When a spraying drone is folded, a plastic clip holds two of its arms beside a frame rail, and this part joins clip to rail. Let x run outward from the rail's face, y along the rail and z up. The rail has M5 threads at y 26, z ±23. The clip is 25 mm thick, lies against the plane y = 0 on its negative side, and is bolted along y by two M5 bolts at x 50, z ±20. The arms, 60 mm tubes along y, lie at x 109, z ±45 and must not be touched. Pulling one arm free loads the clip outward with 300 N. The machine is rinsed daily and sprays chemicals; the yearly need is 600, for both sides of the machine.

Two faces at right angles need joining, so this is an angle: 5 mm 5052 sheet, laser-cut, bent once with an 8 mm inside radius, tumbled and anodised. It is 66 mm wide and symmetrical in height, so the same piece fits left and right.

One leg lies 42 mm along the rail. The other stands out 68 mm, past the clip's bolts but 11 mm short of the arms.

The 300 N acts at the clip's middle, 12.5 mm before the bracket, and so 38.5 mm from the rail screws. That is 11.6 N m at their line. With two 5.5 mm holes taken out, the section modulus there is 55 × 5² / 6 = 229 mm³, and the stress 50 MPa if the whole width shares it. But one arm pulls at z 45, outside the screws at z 23, so the half on its side takes 300 × (45 + 23) / 46 = 443 N, nearly three times its even share of 150, and may see 149 MPa. That is below the yield of about 190. In 4 mm sheet the same half would see 233 MPa, and the bracket could stay bent after an arm is pulled free. The inside radius is 8 mm so that the thicker sheet does not crack at the bend. The leg runs 16 mm past the screws, and its end presses on the rail to resist the prying.

The model, in build123d:

```python
"""Holder bracket. Origin on the rail's outer face, midway between the two arms."""

from collections import namedtuple
from build123d import *

X = Vector(1, 0, 0)
Y = Vector(0, 1, 0)
SIDES = (1, -1)
CLEAR = {3: 3.4, 4: 4.5, 5: 5.5, 6: 6.6, 8: 9.0, 10: 11.0, 12: 12.5}
Bore = namedtuple("Bore", "at along d depth tap thread ream", defaults=(0, 0, False))


def drilled(at, along, d, depth):
    return Bore(Vector(at), Vector(along), d, depth)


HOLDER_T = 5  # one arm's pull loads mostly the half on its side, which would yield in 4
HOLDER_SCREW_Y = 26
HOLDER_SCREW_Z = 23
CLIP_SCREW_X = 50
CLIP_SCREW_Z = 20
HOLDER_HOLES = [drilled((CLIP_SCREW_X, 0, s * CLIP_SCREW_Z), Y, CLEAR[5], HOLDER_T + 1) for s in SIDES]


def cut_holes(holes):
    """Cuts the holes in the part that is being built."""
    tools = []
    for h in holes:
        mouth = Plane(h.at - h.along, z_dir=h.along)
        tools.append(Solid.make_cylinder(h.d / 2, h.depth + 1, mouth))
        if h.tap:
            tools[-1] += Solid.make_cylinder(h.tap / 2, h.thread + 1, mouth)
    add(tools, mode=Mode.SUBTRACT)


def prism(sketch, plane, start, end, mode=Mode.ADD, taper=0):
    """Extrudes a sketch between two offsets of a plane."""
    way = 1 if end > start else -1
    extrude(plane.offset(start) * sketch, abs(end - start), dir=plane.z_dir * way, taper=taper, mode=mode)


def strip(points, t, r):
    """The section of a bent strip: points along its middle, r inside each bend."""
    with BuildSketch() as section:
        with BuildLine():
            FilletPolyline(*points, radius=r + t / 2)
        trace(line_width=t)
    return section.sketch


with BuildPart() as bracket:
    prism(strip([(HOLDER_T / 2, 42), (HOLDER_T / 2, HOLDER_T / 2), (68, HOLDER_T / 2)], HOLDER_T, 8), Plane.XY, -33, 33)
    cut_holes([*HOLDER_HOLES, *(drilled((HOLDER_T, HOLDER_SCREW_Y, s * HOLDER_SCREW_Z), -X, CLEAR[5], HOLDER_T + 1) for s in SIDES)])

result = bracket.part
```
